On each of a reducer's three cranks, this piece holds the upper taper bearing's inner ring 6 mm above the eccentric, on a 15 mm journal. Its lower face also keeps in a rotating roller cage, a ring of 27 mm inside and 33 mm outside diameter whose centre runs 1.5 mm off the journal's, and the piece turns with its crank at 780 rpm inside a fixed 35 mm bore, which begins above the cage. The piece is clamped by the bearing, works in grease and must not tilt it; 1,200 are needed a year.

Two jobs meet here: a parallel distance piece for the bearing and a wearing face for the roller cage. I turn it from 16MnCr5 bar and part it off; at 6 mm thick that suits a lathe better than cutting from strip.

Carburising gives the face that the cage rubs on a hard skin. Both faces are then ground parallel, so the bearing's inner ring sits square, and tumbling takes off the burrs.

The outside is 31 mm. On the far side of the throw the cage's inner edge lies 13.5 + 1.5 = 15 mm from the journal's axis, so a 15.5 mm radius still overlaps it by 0.5 mm. The same size leaves 2 mm to the fixed bore all round. A 15.2 mm bore slides over the journal and leaves the locating to the clamped faces.

CAD program (FreeCAD, mm):

```python
"""Crank spacer."""

import FreeCAD as App
import Part
from FreeCAD import Vector

WASHER_OD = 31
WASHER_BORE = 15.2
SPACER_T = 6  # sets the upper bearing nearer the gear on the crank's upper end, so that the crank's two bearings carry alike
bore = WASHER_BORE
outside = WASHER_OD
thickness = SPACER_T

ring = Part.makeCylinder(outside / 2, thickness)
ring = ring.cut(Part.makeCylinder(bore / 2, thickness + 2, Vector(0, 0, -1)))

result = ring
Part.show(result)
```
